In a heavy robot arm, the shoulder's servo motor sits behind a coaxial reducer. This part carries the motor and closes the grease space between the two. 300 are needed a year.

Datum: the machined ring face of the turret, 400 to 436 mm across, on the common axis. Outward is positive.
- The reducer's steel case is 353 mm across and ends at −15 mm. An O-ring lies on it at −25 mm. Bolt heads on its rim reach to −63 mm.
- The motor's face stands at +73 mm, set by the input gear. Its pilot is 114.3 mm, with four M12 on a 200 mm circle. Its flange is 180 mm square.
- The motor's axis must lie within 0.05 mm of the reducer's, cold and warm.
- The motor weighs 36 kg, is 350 mm long and lies level. Its peak torque is 120 N m.
- Grease must be drained below the axis and air let out above it, with the motor in place. Threads are M10x1.

Alignment decides this part, so it centres on the reducer's own case and not on the turret. A skirt reaches to −37 mm and is bored 353.03 mm, over the O-ring. The motor's pilot bore is 114.33 mm and is cut in the same set-up. The two plays allow 0.015 + 0.015 = 0.03 mm of offset.

Ductile iron expands almost like the steel case. Aluminium would open the large bore by about 0.15 mm over 40 °C. Sand casting gives the hollow cone with one core.

The cone's wall is about 20 mm or more. The motor end is 32 mm thick, so the M12 threads stay blind with 24 mm of thread. The skirt is 390 mm across and clears the 400 mm opening. A 15 mm flange takes twelve M8 screws on a 417 mm circle. The two grease ports lie 108 mm above and below the axis, clear of the motor's flange.

The model, in OpenSCAD:

```openscad
// Motor bell, z outward from the turret's ring face along the level axis, y down.

$fn = 96;
TURNED_FN = 360;  // for the large radii
eps = 0.01;

STOCK = 3;  // machining stock on castings
DRILL_POINT = 140;
CLOSE = 0.03;
LEAD_IN = 0.8;  // the chamfer of a bore's mouth
LEAD_ANGLE = 30;  // a side

M8_CLEAR = 9;
M12_CORE = 10.2;
M12_PITCH = 1.75;

MOTOR_PILOT = 114.3;
MOTOR_CIRCLE = 200;
MOTOR_BOLT = 12;
RV2_BODY = 353;
RV2_LENGTH = 170;

DISC_R = 218;
DISC_BACK = 85;
J2_FACE = -100;
M2_FACE = 158;
BELL_FLANGE = 15;

BELL_SCREW_CIRCLE = 417;
BELL_HIGH = M2_FACE - DISC_BACK;
BELL_SKIRT = 37;
BELL_SKIRT_R = 195;
BELL_PILOT_TO = J2_FACE + RV2_LENGTH + 2 - DISC_BACK;

// Evenly spaced places, the first half a step from x
module circle_of(d, count) {
    for (k = [0 : count - 1])
        rotate(180 / count + 360 * k / count)
            translate([d / 2, 0, 0])
                children();
}

// Revolves an outline of (radius, height) about z
module turned(points) {
    rotate_extrude($fn = TURNED_FN) polygon(points);
}

// A drilled hole down from z = 0, its upper part widened to the thread's size if tapped
// lead: metal above the mouth
module hole(d, deep, tap = 0, thread = 0, lead = 0.5) {
    r = d / 2;
    mouth = tap > 0
        ? [[tap / 2, lead], [tap / 2, -thread], [r, -thread]]
        : [[r, lead]];
    rotate_extrude()
        polygon(concat(
            [[0, lead]],
            mouth,
            [[r, -deep], [0, -deep - r * tan(90 - DRILL_POINT / 2)]]
        ));
}

// The chamfer at the mouth of a bore that opens upward at z = 0
module lead_in(d) {
    rise = 1 / tan(LEAD_ANGLE);
    low = -(LEAD_IN + 0.3) * rise;
    high = 0.3 * rise;
    translate([0, 0, low])
        cylinder(h = high - low, r1 = d / 2 - 0.3, r2 = d / 2 + LEAD_IN + 0.3, $fn = TURNED_FN);
}

module bell_outer() {
    turned([
        [0, -BELL_SKIRT],
        [BELL_SKIRT_R - 1, -BELL_SKIRT],
        [BELL_SKIRT_R, -STOCK],
        [DISC_R, -STOCK],
        [DISC_R - 0.5, BELL_FLANGE],
        [192, BELL_FLANGE],
        [124, BELL_HIGH - 12],
        [122, BELL_HIGH + STOCK],
        [0, BELL_HIGH + STOCK]
    ]);
}

module bell_room() {
    bore = RV2_BODY / 2 - STOCK;
    turned([
        [0, -BELL_SKIRT - 35],
        [bore - 2, -BELL_SKIRT - 35],
        [bore + 0.4, -BELL_SKIRT],
        [bore - 1, 0],
        [118, BELL_HIGH - 32],
        [54, BELL_HIGH - 32],
        [50.5, BELL_HIGH + 30],
        [0, BELL_HIGH + 30]
    ]);
}

module bell_cuts() {
    // flange
    turned([
        [BELL_SKIRT_R + 1, -18],
        [DISC_R + 4, -18],
        [DISC_R + 4, 0],
        [BELL_SKIRT_R + 1, 0]
    ]);

    // case pilot
    translate([0, 0, -BELL_SKIRT - eps])
        cylinder(h = BELL_PILOT_TO + BELL_SKIRT + eps, d = RV2_BODY + CLOSE, $fn = TURNED_FN);
    translate([0, 0, -BELL_SKIRT])
        mirror([0, 0, 1])
            lead_in(RV2_BODY + CLOSE);

    // motor pilot
    translate([0, 0, BELL_HIGH - 33])
        cylinder(h = 34, d = MOTOR_PILOT + CLOSE, $fn = TURNED_FN);
    translate([0, 0, BELL_HIGH])
        lead_in(MOTOR_PILOT + CLOSE);

    // motor seat
    translate([0, 0, BELL_HIGH])
        cylinder(h = STOCK + 1, d = 256, $fn = TURNED_FN);

    // flange screws
    translate([0, 0, BELL_FLANGE])
        circle_of(BELL_SCREW_CIRCLE, 12)
            hole(M8_CLEAR, BELL_FLANGE + 1);

    // motor screws
    translate([0, 0, BELL_HIGH])
        circle_of(MOTOR_CIRCLE, 4)
            hole(M12_CORE, 24 + 2 * M12_PITCH, MOTOR_BOLT, 24);

    // grease ports: vent and drain
    for (y = [-108, 108])
        translate([0, y, BELL_HIGH])
            hole(9, 37, 10, 12);
}

difference() {
    bell_outer();
    bell_room();
    bell_cuts();
}
```
